This gear swings to and fro on the spindle of an indexing head. A rack drives it, and it carries the plate with the indexing pawl. On the return swing the spindle stands still.

Distances run rearward from the spindle's shoulder:
- Spindle journal: 35 mm across. A keyway cuts into it from 26.1 mm on, and no bearing may run there.
- Bearings: two drawn-cup needle bearings, 35 x 42 x 12 mm.
- Ratchet plate: front face at 30.1 mm. Shoulder and plate hold the gear endways.
- Rack: module 2, 20 degrees, from 1.1 to 17.1 mm, pitch line 40 mm from the axis. It moves 67 mm with 1,374 N.
- Pawl plate: 8 mm thick, front face at 21.1 mm, 48 mm bore, four M5 screws and two 6 mm dowels on a 62 mm circle. The screws are 90 degrees apart; the dowels lie opposite each other, midway between screws. Each screw and dowel is in line with the middle of a tooth, which times the pawl to the rack.
- Housing room: 90 mm across.
- Life: one million swings in grease.
- Quantity: 300 a year.

A pitch line 40 mm from the axis gives 40 teeth of module 2, and 67 mm of rack turns them 67 / 40 rad = 96 degrees. The gear is turned and hobbed in 42CrMo4, then hardened for the million swings. Teeth run all round, as hobbing cuts them.

The toothed part is 18 mm wide, 1 mm past the rack on each side. The hub behind it is 72 mm across, below the 75 mm root circle, so the hob runs out freely.

A 48 mm spigot centres the pawl plate and stands 0.9 mm past it. The gear's end, not the plate, therefore meets the ratchet plate. The overall length of 29.9 mm leaves 0.2 mm of end play.

The 42 mm bore goes straight through. The rear needle bearing is pressed 3.9 mm below the end face, which keeps it in front of the keyway. The dowels carry the torque: 1,374 N x 40 mm = 55 N m, or 55,000 / (2 x 31) = 890 N on each.

The model, in CadQuery:

```python
"""Pinion. Its front face is z = 0, 0.1 mm behind the spindle's shoulder, and z runs rearward.

Values named _AT are places in the whole head, counted from the back of its rear cover.
"""

import cadquery as cq
from math import acos, cos, degrees, pi, radians, sin, tan

PLAY = 0.04
TIGHT = 0.03
DOWEL_D = 6
SHORT_TAP = 11
DOWEL_DEPTH = 10
JOURNAL_D = 35
MODULE, TEETH, PRESSURE_ANGLE, BACKLASH = 2, 40, 20, 0.08
PITCH_R = MODULE * TEETH / 2
PINION_AT, PINION_W, PINION_HUB_D, PINION_SPIGOT_D, END_FLOAT = -69, 18, 72, 48, 0.1
NEEDLES = (JOURNAL_D, 42, 12)
CARRIER_AT = -48
CARRIER_CIRCLE = 62
PLATE_AT = -39


def polar(r, angle):
    return r * cos(radians(angle)), r * sin(radians(angle))


CARRIER_SCREWS = [polar(CARRIER_CIRCLE / 2, a) for a in range(0, 360, 90)]
CARRIER_DOWELS = [polar(CARRIER_CIRCLE / 2, a) for a in (135, 315)]
PINION_L, PINION_FACE = PLATE_AT - PINION_AT - END_FLOAT, CARRIER_AT - PINION_AT


def involute(r):
    angle = acos(base / r)
    return tan(angle) - angle


base, root, tip = PITCH_R * cos(radians(PRESSURE_ANGLE)), PITCH_R - 1.25 * MODULE, PITCH_R + 1.1 * MODULE
half_gap = (pi * MODULE / 2 + BACKLASH) / (2 * PITCH_R) - involute(PITCH_R)
flank = [polar(r, degrees(half_gap + involute(r))) for r in (PITCH_R - 0.8 * MODULE, PITCH_R, tip)]
other_flank = [(x, -y) for x, y in reversed(flank)]
gap = (
    cq.Workplane("XY")
    .moveTo(root, -MODULE / 3)
    .lineTo(root, MODULE / 3)
    .lineTo(*flank[0])
    .threePointArc(*flank[1:])
    .lineTo(*other_flank[0])
    .threePointArc(*other_flank[1:])
    .close()
    .extrude(PINION_W)
)
gaps = (
    cq.Workplane("XY")
    .polarArray(0, 180 / TEETH, 360, TEETH)
    .eachpoint(lambda loc: gap.val().moved(loc))
)

pinion = (
    cq.Workplane("XY")
    .circle(PITCH_R + MODULE)
    .extrude(PINION_W)
    # hub
    .faces(">Z").workplane()
    .circle(PINION_HUB_D / 2)
    .extrude(PINION_FACE - PINION_W)
    .faces(">Z").edges().chamfer(0.5)
    # spigot
    .faces(">Z").workplane()
    .circle((PINION_SPIGOT_D - PLAY) / 2)
    .extrude(PINION_L - PINION_FACE)
    # needle bearing bore
    .faces(">Z").workplane()
    .hole(NEEDLES[1] - TIGHT)
    .faces(">Z").edges().chamfer(0.5)
    .faces("<Z").edges(cq.selectors.RadiusNthSelector(0)).chamfer(0.5)
    .cut(gaps)
    # carrier screws and dowels
    .copyWorkplane(cq.Workplane("XY", origin=(0, 0, PINION_FACE)))
    .pushPoints(CARRIER_SCREWS)
    .hole(5, SHORT_TAP)
    .pushPoints(CARRIER_DOWELS)
    .hole(DOWEL_D, DOWEL_DEPTH)
)

result = pinion
```
